- Soft front edge of a restaurant robot. At a touch in front or at a corner it must press a ribbon switch.
- Datum: robot's middle and the floor; front is -y, mm.
- Above: a steel plate, underside at z 65. A shell's outline there has its nose at y -241.5, sides at x ±211 and corners of R68.
- Ribbon switch: z 39 to 53, outer face 3 inside that outline, ending at y -148.
- A rail below leaves a 3 mm space under the plate. Its 8 mm spigots cross it at (±25, -219), (±95, -217) and (±181, -195).
- Under the plate: screw heads 7.6 across at (±58, -216) and (±156, -209), and a grommet 16 across at (0, -216).
- Further back under the plate, to be kept clear: the casters' 88 mm holes at (±130, -162), screw heads 8.5 across at (±77, -174) and (±183, -174), and the flange of a lidar pocket, which reaches forward to y -203 between x ±50.
- Side panels begin at y -122 at z 29 and at y -160 at z 65.
- Doors higher up run straight across at y -258 to R8 corners at x ±207, with screw heads out to y -260; the bumper's nose must touch first.
- Floor clearance at least 25.
- Daily knocks and wet mopping; 3,000 a year.

The part must yield to a shin and still pass the touch on to a switch behind it. TPE does both in one moulding: a skin of 2.6 to 3.1 mm, thinnest where the corners slope furthest out, open below, with ribs inside.

The skin flares outward as it goes down, most of all at the corners, so that its lower edge runs almost straight across like the doors. It reaches y -265.7 at the nose, almost 6 mm ahead of the doors' screw heads, and y -264 right out at x ±207. An edge that followed the shell's round corners would lead the doors only out to x ±143, and their corners would stand up to 27 mm ahead of it: an upright thing at a corner would meet a door first and press no switch. The ends are cut at 38° to stay in front of the side panels.

Twenty-seven ribs, 2.2 mm thick, stand square to the ribbon right round both corners. Along the ribbon they are about 24 mm apart in front and half that at the corners, where they are longer and fan out: at 24 mm they would leave some 50 mm of edge bare just below the doors' corners. They stop 1 mm short of the ribbon, so the switch rests unloaded until something pushes. The ribs taper downward and the underside is open, so the core draws straight out.

The top turns in as a 3 mm flange that fills the space over the rail. It has 8.4 mm holes for the spigots and open slots round the screw heads and the grommet.

CAD program (CadQuery, mm):

```python
"""Bumper. Gives way at a touch, in front or at a corner; its ribs then press the ribbon switch."""

from math import atan2, copysign, radians, tan
import cadquery as cq

SIDES = (1, -1)  # left, right
WALL = 3  # large mouldings
DRAFT = 1
PLATE_Z = 65
BUMPER_Z, BUMPER_FLARE, BUMPER_LIP = 29, 23, 8
BUMPER_ROLL = 4  # the lip rounds over from so far above its height to so far below
SKIRT_PLAN = [(0, -244, 1000), (211, -229, 68), (211, -60, 0)]
BUMPER_FOOT = [(0, -253.5, 1000), (211, -252.5, 8), (211, -60, 0)]  # what it becomes at the lower edge, before the flare, to lead the shut doors
RAIL_FACE, RAIL_SPIGOT = 7, 8
RAIL_SCREWS = [(s * x, y) for x, y in ((25, -219), (95, -217), (181, -195)) for s in SIDES]
RIBBON_Z = 46
RIBBON_T = 4
RIBBON_END = -148
RIBBON_GAP = 1
BUMPER_RIB, BUMPER_RIBS = 2.2, 21
CORNER_RIBS = (1.5, 2.5, 3.5)  # more ribs between these at each corner, where they fan out
SKIRT_SCREWS = [(s * x, y) for x, y in ((58, -216), (156, -209)) for s in SIDES]
BOTTOM_PORTS = [(65, 160), (0, -216)]
UP = (0, 0, 1)


def slope(angle):
    return tan(radians(angle))


def rounded(corners, inset=0, z=0):
    """A wire at height z from anticlockwise corners (x, y, radius), its edges moved in by inset."""
    points, ends = [cq.Vector(c[0], c[1], z) for c in corners], []
    for k, corner in enumerate(corners):
        u, v = (points[k] - points[k - 1]).normalized(), (points[(k + 1) % len(points)] - points[k]).normalized()
        turn = atan2(u.cross(v).z, u.dot(v))
        tip = points[k] + cq.Vector(UP).cross(u + v) * (inset / (1 + u.dot(v)))
        radius = max(corner[2] - inset * copysign(1, turn), 0.5) if corner[2:] and corner[2] else 0
        reach = radius * tan(abs(turn) / 2)
        ends.append((tip - u * reach, u, tip + v * reach))
    edges = []
    for k, (start, way, end) in enumerate(ends):
        if (start - ends[k - 1][2]).Length > 1e-6:
            edges.append(cq.Edge.makeLine(ends[k - 1][2], start))
        if (end - start).Length > 1e-6:
            edges.append(cq.Edge.makeTangentArc(start, way, end))
    return cq.Wire.assembleEdges(edges)


def whole(half):
    """The corners of a symmetric outline, from its +x half."""
    return [*half, *((-c[0], *c[1:]) for c in half[::-1] if c[0])]


def ahead_of(y, z, angle=DRAFT):
    """All in front of a cut that passes through (y, z) and leans forward."""
    corners = [(-500, z - 50), (y + 50 * slope(angle), z - 50), (y - 320 * slope(angle), z + 320), (-500, z + 320)]
    return cq.Workplane("YZ").polyline(corners).close().extrude(300, both=True)


def bumper_body(inset=0):
    """An inset body also lies lower by half the inset, which keeps the skin from thinning where the corners slope far out."""
    lip, sections = BUMPER_Z + BUMPER_LIP, []
    roll = [lip + BUMPER_ROLL * (1 - k / 3) for k in range(7)]
    for z in (PLATE_Z - inset / 2, *roll, BUMPER_Z):
        fall = PLATE_Z - max(z, lip) - max(BUMPER_ROLL - abs(z - lip), 0) ** 2 / (4 * BUMPER_ROLL)
        share = fall / (PLATE_Z - lip)
        plan = [tuple(a + (b - a) * share for a, b in zip(top, foot)) for top, foot in zip(SKIRT_PLAN, BUMPER_FOOT)]
        outset = fall * slope(BUMPER_FLARE) + max(lip - z, 0) * slope(2)
        sections.append(rounded(whole(plan), 0.9 * inset - outset, z - inset / 2))
    return cq.Workplane(obj=cq.Solid.makeLoft(sections, True))


def bumper_extent():
    return ahead_of(-137, BUMPER_Z, 38)


def rail_body(inset, z0, z1, angle=DRAFT):
    """All behind the face of the bumper's rail, moved in by inset, between two heights."""
    sections = [rounded(whole(SKIRT_PLAN), RAIL_FACE + inset + (z - RIBBON_Z) * slope(angle), z) for z in (z0, z1)]
    return cq.Workplane(obj=cq.Solid.makeLoft(sections, True))


def bumper_ribs():
    """Spaced along the ribbon switch, square to it, and twice as close at the corners."""
    outline = rounded(whole([*SKIRT_PLAN[:2], (SKIRT_PLAN[2][0], RIBBON_END - 6)]), RAIL_FACE)
    path = cq.Wire.assembleEdges(sorted(outline.Edges(), key=lambda e: e.Center().y)[:-1])
    low, high = BUMPER_Z + BUMPER_LIP, PLATE_Z - WALL + 1
    narrowing = 2 * (high - low) * slope(0.7)
    rib = (
        cq.Workplane(origin=(0, 0, low))
        .rect(BUMPER_RIB - narrowing, 130 - narrowing)
        .workplane(offset=high - low)
        .rect(BUMPER_RIB, 130)
        .loft(ruled=True)
        .val()
    )
    last = BUMPER_RIBS - 1
    steps = [*range(BUMPER_RIBS), *CORNER_RIBS, *(last - k for k in CORNER_RIBS)]
    return [rib.moved(cq.Plane(path.positionAt(u), path.tangentAt(u), UP).location) for u in (k / last for k in steps)]


def rib_room():
    """From the rail's face out to the middle of the skin."""
    return bumper_body(WALL / 2).cut(rail_body(0, BUMPER_Z, PLATE_Z))


room = rib_room().val()
ribs = cq.Workplane().newObject([rib.intersect(room) for rib in bumper_ribs()])

bumper = (
    bumper_body()
    .cut(bumper_body(WALL))
    .union(ribs)
    .cut(rail_body(-RIBBON_T - RIBBON_GAP, BUMPER_Z, PLATE_Z - WALL))
    .intersect(bumper_extent())
)

opening = rounded(whole([(140, -209, 30), (176, -186, 20), (191, -178, 5), (191, -100)]), z=PLATE_Z - WALL - 1)
bumper = bumper.cut(cq.Workplane(obj=cq.Solid.extrudeLinear(opening, [], cq.Vector(0, 0, WALL + 2))))
bumper = bumper.cut(
    cq.Workplane(origin=(0, 0, PLATE_Z - WALL - 1))
    .pushPoints(RAIL_SCREWS)
    .circle((RAIL_SPIGOT + 0.4) / 2)
    .extrude(WALL + 2)
)
for (x, y), wide in [(p, 11) for p in SKIRT_SCREWS] + [(BOTTOM_PORTS[1], 21)]:
    bumper = bumper.cut(
        cq.Workplane(origin=(x, y + 15 - wide / 2, PLATE_Z - WALL - 1))
        .box(wide, 30, WALL + 2, centered=(True, True, False))
        .edges("|Z")
        .fillet(5)
    )

result = bumper
```
